When the operator slides a pressed shell into its jig, something has to stop it at the rear. Please draw that upright. It stands on a cross rail of 30 × 10 mm flat steel. Heights are from the rail's top, x from the jig's middle.

A 10 mm square rib, 140 mm tall, is welded up its front at x −30, and that is to meet the shell's edge, which lies about 153 mm high there. A 10 mm round stay butts against its back at x 18, height 94 mm. Allow for a push of 300 N at 153 mm height. The same piece is used to lift the whole 32 kg stand with a crane hook up to 18 mm thick. Laser spatter is constant. 60 a year.

A flat upright in 6 mm S235 does both jobs with a taller rib, and welds straight to rail, rib and stay. Its outline is free, so it is cut from plate in one go.

At 140 mm the rib ends 13 mm below the shell's edge. The shell would slide over it and on to the upright's face, 10 mm too far back. So the rib's designer is asked to make it 160 mm tall, 7 mm higher than the edge, and the jig must not be welded before that; its top then stands a little past the upright's rounded corner, which does no harm. The model below holds only the upright.

The foot is 90 mm wide, from x −76 to 14. A push of 300 N at 153 mm height bends it there by 85 N/mm² even without help, and the rib and the stay stiffen it. Higher up the plate narrows, but it keeps its edge 7 mm outside the stay and, up to the rounded corner, 1 mm outside the rib.

The lifting eye is a 22 mm hole at 138 mm height, above the stay, so the hook hangs free. There are 9 mm of steel over it; 32 kg shears that by under 3 N/mm². The top corners are rounded by 16 mm. A hooked tab, 16 mm deep, reaches out to x 90 on one side.

CAD program (OpenSCAD, mm):

```openscad
// Jig stop. The shell's rear stop, with a lifting eye and a hooked tab.
//
// Drawn lying flat: x from the jig's middle, y up from the rail's top, the back at z = 0 and the rib's side at z = 6.

$fn = 96;

FORMER_T = 6;
STOP_EYE = [-10, 138];
EYE_D = 22;
thickness = FORMER_T;

// x, y, corner radius
points = [
    [-76, 0, 0], [14, 0, 0], [30, 80, 20], [30, 108, 3], [90, 108, 8], [90, 148, 3], [76, 148, 3],
    [76, 124, 4], [12, 124, 4], [12, 158, 16], [-36, 158, 16], [-36, 88, 6], [-54, 78, 8]
];

function polar(r, angle, about = [0, 0]) = about + r * [cos(angle), sin(angle)];

// The arc that rounds corner b, on the way from a to c.
function corner(a, b, c) =
    let (
        before = atan2(b[1] - a[1], b[0] - a[0]),
        after = atan2(c[1] - b[1], c[0] - b[0]),
        bend = (after - before + 540) % 360 - 180,
        r = bend > 0 ? b[2] : -b[2],
        centre = polar(r / cos(bend / 2), before + bend / 2 + 90, [b[0], b[1]]),
        steps = ceil(abs(bend) / 360 * $fn)
    )
    b[2] == 0
        ? [[b[0], b[1]]]
        : [for (i = [0:steps]) polar(r, before - 90 + bend * i / steps, centre)];

// The outline of a polygon (x, y, corner radius), counterclockwise.
function corners(points) =
    let (n = len(points))
    [for (i = [0:n - 1]) each corner(points[(i + n - 1) % n], points[i], points[(i + 1) % n])];

module blank() {
    difference() {
        polygon(corners(points));
        translate(STOP_EYE)
            circle(d = EYE_D);
    }
}

linear_extrude(thickness)
    blank();
```
